This gear takes a small motor's speed down in a twin gearbox for a toy vehicle. Distances along the axis count from the gearbox's middle plane.

- It turns freely on a fixed 2 mm steel pin, between the middle plane and a wall at 14 mm. A mirrored gear runs beyond the plane.
- Driver: acetal pinion, 9 teeth, module 0.5, shift +0.3, from 0.8 to 5.2 mm, axis 11.25 mm away.
- Driven: acetal wheel, 38 teeth, module 0.5, shift -0.3, from 5 to 7.7 mm, axis 12 mm away on the other side.
- The housing's floor is 10.6 mm from the axis.
- Motor: 8,000 rpm, 2.5 mN m at stall.
- Indoors, 6,000 a year.

The centre distances fix the teeth: 36 to mesh with the motor's 9, and 10 to drive the 38. Both mates are acetal, so I mould this gear in nylon (PA6), because unlike plastics wear each other less.

At stall it carries 4 x 2.5 = 10 mN m, or 4 N on the small pinion's teeth. Over 2.7 mm of contact, with a form factor of 0.25, that is 12 MPa.

The wheel is 2.5 mm wide and ends at 3.5 mm, which leaves 1.5 mm to the driven wheel. One sleeve runs from 0.1 to 13.8 mm, so the gear locates itself between the middle plane and the wall and needs no washers. The bore is 2.1 mm. The mould's gate sits in a notch 0.6 mm deep in the sleeve's end, where its stub can't rub on the wall.

CAD program (CadQuery, mm):

```python
"""First gear."""

from math import acos, cos, degrees, pi, radians, sin, tan
import cadquery as cq

DRAFT = 0.6
MODULE, SHIFT, BACKLASH = 0.5, 0.3, 0.1
FIRST_TEETH = 36
PINION_TEETH = 10
GEAR_PIN_D = 2
GEAR_BAY = 14
GATE_NOTCH, GATE_FLOOR = 1.7, GEAR_BAY - 0.8  # 0.6 deep in a compound gear's end


def slope(length):
    """What the draft takes off a face of that length."""
    return length * tan(radians(DRAFT))


def polar(r, angle):
    return r * cos(radians(angle)), r * sin(radians(angle))


def spur(z, teeth, shift, phase=0.0):
    """Involute teeth, 20 degrees, drawn at height z; a tooth points along +x, turned by phase pitches."""
    pitch_r, pressure = MODULE * teeth / 2, radians(20)
    addendum = 0.9 if shift > 0 else 1  # a pinion's teeth are topped, so that they keep a land
    base, root, tip = pitch_r * cos(pressure), pitch_r - MODULE * (1.25 - shift), pitch_r + MODULE * (addendum + shift)
    thickness = MODULE * (pi / 2 + 2 * shift * tan(pressure)) - BACKLASH / 2

    def half(r):
        roll = acos(min(base / r, 1))
        return degrees(thickness / (2 * pitch_r) + tan(pressure) - pressure - tan(roll) + roll)

    low, step = max(base, root), 360 / teeth
    middle = (low + tip) / 2
    profile = cq.Workplane("XY", origin=(0, 0, z))
    for k in range(teeth):
        axis = (k + phase) * step
        start = polar(root, axis - half(low))
        profile = profile.lineTo(*start) if k else profile.moveTo(*start)
        profile = (
            profile.lineTo(*polar(low, axis - half(low)))
            .threePointArc(polar(middle, axis - half(middle)), polar(tip, axis - half(tip)))
            .lineTo(*polar(tip, axis + half(tip)))
            .threePointArc(polar(middle, axis + half(middle)), polar(low, axis + half(low)))
            .lineTo(*polar(root, axis + half(low)))
        )
    return profile.close()


def compound_gear(teeth, wheel_from, wheel_to, pinion_to):
    """A wheel and a pinion on one sleeve, which spans half of the gear bay."""
    sleeve, start, end = 1.95, 0.1, GEAR_BAY - 0.2
    wheel = spur(wheel_from, teeth, -SHIFT).extrude(wheel_to - wheel_from)
    pinion = spur(wheel_to, PINION_TEETH, SHIFT, 0.5).extrude(pinion_to - wheel_to)
    core = (
        cq.Workplane("XZ")
        .polyline([(0, start), (sleeve - slope(wheel_from), start), (sleeve, wheel_from), (sleeve, pinion_to),
                   (sleeve - 2 * slope(end - pinion_to), end), (0, end)])
        .close()
        .revolve(360, (0, 0), (0, 1))
    )
    bore = cq.Workplane("XY").circle(GEAR_PIN_D / 2 + 0.05).extrude(GEAR_BAY)
    # the gate's vestige lies in a notch, under the thrust face
    notch = cq.Workplane("XY", origin=(0, 0, GATE_FLOOR)).box(GATE_NOTCH, sleeve + 1, 1, centered=(True, False, False))
    return wheel.union(pinion).union(core).cut(bore).cut(notch)


FIRST_FACES = (1, 3.5, 8.2)

result = compound_gear(FIRST_TEETH, *FIRST_FACES)
```
